Drives the gear train of a battery cat toy from a small DC motor. All distances are from the motor's front face.

- Motor shaft: 1.0 mm over its knurl, 3.3 mm long, up to 15,000 rpm and 0.6 mN m at stall. Shocks from the wheels can bring 1.6 mN m back.
- Mating wheel: acetal, 36 teeth, module 0.4, 20 degrees, profile shift −0.35, lying from 1.4 to 2.9 mm. Centre distance 9.0 mm.
- The gearbox floor is at 0.9 mm, and its wall stands 3.2 mm from the shaft's axis.
- The pinion is fitted after the motor is in the gearbox, from the free end of the shaft, and must not slip or creep off.
- Greased, indoors.
- 200,000 a year.

Nine millimetre centres at module 0.4 leave 45 teeth for the pair, so the pinion has 9. So few teeth have thin roots; a profile shift of +0.35 thickens them and matches the wheel's −0.35. The load is small: 1.6 mN m at a 1.8 mm radius is 0.9 N.

The wheel is acetal, so the pinion is nylon, which runs better against it than a second acetal part would. Nylon is also tough enough to stay stretched on a shaft.

The press fit matters most. The bore is 0.94 mm, held to ±0.03, so it is always 0.03 to 0.09 mm tight over the knurl. About 1 mm of plastic is left between the bore and the tooth roots. A chamfer at one end of the bore guides it onto the shaft.

At 1.9 mm long, the pinion runs from 1.4 mm to the shaft's end. It covers the wheel's whole face and stays 0.5 mm off the floor.

The part in CadQuery (millimetres):

```python
"""Motor pinion. z = 0 is its face at the shaft's free end, 3.3 mm from the motor's front face; the chamfered end, at z = 1.9, faces the motor."""

import math
import cadquery as cq

MODULE, PRESSURE_ANGLE, SHIFT, ADDENDUM, DEDENDUM, BACKLASH = 0.4, 20, 0.35, 0.9, 1.25, 0.08
MOTOR_TEETH = 9
PINION_X = (5.8, 7.7)  # both ends along the shaft, on a scale that has the motor's front face at 4.4
END_PLAY = 0.1
PINION_PRESS = 0.06
MOTOR_SHAFT_D = 1.0


def teeth(count, shift, height, addendum=ADDENDUM):
    """An involute gear, with a tooth on +x."""
    angle, pitch_r = math.radians(PRESSURE_ANGLE), MODULE * count / 2
    base, tip, root = pitch_r * math.cos(angle), pitch_r + MODULE * (addendum + shift), pitch_r - MODULE * (DEDENDUM - shift)
    thickness = MODULE * (math.pi / 2 + 2 * shift * math.tan(angle)) - BACKLASH / 2
    involute = lambda a: math.tan(a) - a
    half = lambda r: thickness / (2 * pitch_r) + involute(angle) - involute(math.acos(min(base / r, 1)))
    at = lambda r, side: (r * math.cos(half(r)), side * r * math.sin(half(r)))
    start, foot = max(base, root + 0.1), root - 0.2
    middle = (start + tip) / 2
    tooth = (
        cq.Workplane("XY")
        .moveTo(*at(foot, -1))
        .lineTo(*at(start, -1))
        .threePointArc(at(middle, -1), at(tip, -1))
        .lineTo(*at(tip, 1))
        .threePointArc(at(middle, 1), at(start, 1))
        .lineTo(*at(foot, 1))
        .close()
        .extrude(height)
    )
    gear = cq.Workplane("XY").circle(root).extrude(height)
    for i in range(count):
        gear = gear.union(tooth.rotate((0, 0, 0), (0, 0, 1), 360 / count * i))
    return gear


bore = MOTOR_SHAFT_D - PINION_PRESS

result = (
    teeth(MOTOR_TEETH, SHIFT, PINION_X[1] - PINION_X[0])
    .faces(">Z")
    .workplane(origin=(0, 0, 0))
    .hole(bore)
    .faces(">Z")
    .edges(cq.selectors.RadiusNthSelector(0))
    .chamfer(END_PLAY * 2)
)
```
